Behind the mouth of a vacuum nozzle, a flexible lip has to close the gap to the floor so that air enters from the front. The nozzle runs on rollers, which keep its height constant on a flat floor. Heights are from the floor, x from the nozzle's middle.

- Nozzle's rear face: flat steel, 530 wide, lower edge at 14 mm, with five M4 threads at height 22, x = 0, ±125, ±250.
- A steel strip, 530 long, clamps the lip from height 14 to 30.
- A 50 mm roller turns beside each end of the nozzle, its axle at height 25 and 14 mm ahead of the rear face. Its inner side runs at x = ±265.2, and its end play lets it come to ±265.
- Floor gap 1 mm; the lip must not drag on a flat floor.
- It must bend over 10 mm sills in both directions and spring back.
- Grit, dust and traces of oil and floor polish.
- Replaceable; 20 a year, plus spares.

A plain strip does this job, so I cut it from 2 mm NBR sheet. It costs no mould and a spare can be made in minutes. NBR stands up to oil and polish.

The strip is 528 long and 29 high, from 1 mm above the floor to the top of the clamping strip at 30. Of that, 16 mm is clamped and 13 mm hangs free, enough to fold over a 10 mm sill. The lower edge has no notches: any opening at the back would let in air that should come through the front.

Five 4.5 mm holes take the M4 screws. Because the steel strip spreads their pressure along the whole length, the rubber needs no bead or sleeves. The corners are rounded by 2 mm so that a tear doesn't start there.

The lip is 1 mm shorter at each end than the steel strip. At 530 its ends would stand at x = ±265, just where the rollers can run, and a lip that is cut a little long or squeezed out by the clamp would rub on them. At 528 they stand at ±264, which leaves 1 mm even when a roller has used up its end play.

The part in build123d (millimetres):

```python
"""Nozzle lip, drawn lying flat: x runs from the nozzle's middle, y is the height from the floor."""

from build123d import *

SHEET_T = 2
CLEAR = {3: 3.4, 4: 4.5, 5: 5.5, 6: 6.6, 8: 9, 10: 11}
NOZZLE_HALF = 265
LIP_END_GAP = 1  # at each end, to the roller at the end of its play
LIP_Z = (1, 30)
LIP_SCREW_Z = 22
LIP_SCREW_X = [125 * k for k in range(-2, 3)]


def holes(points, d, on=Location(), depth=None):
    """Round holes in the piece that is being built, square to the frame 'on'."""
    with Locations(*[on * Pos(*p) for p in points]):
        Hole(d / 2, depth)


LIP_SCREWS = [(x, LIP_SCREW_Z) for x in LIP_SCREW_X]


def strip(low, high):
    with BuildPart() as part:
        with BuildSketch():
            with Locations((0, (low + high) / 2)):
                RectangleRounded(2 * (NOZZLE_HALF - LIP_END_GAP), high - low, 2)
        extrude(amount=SHEET_T)
        holes(LIP_SCREWS, CLEAR[4])
    return part.part


result = strip(*LIP_Z)
```
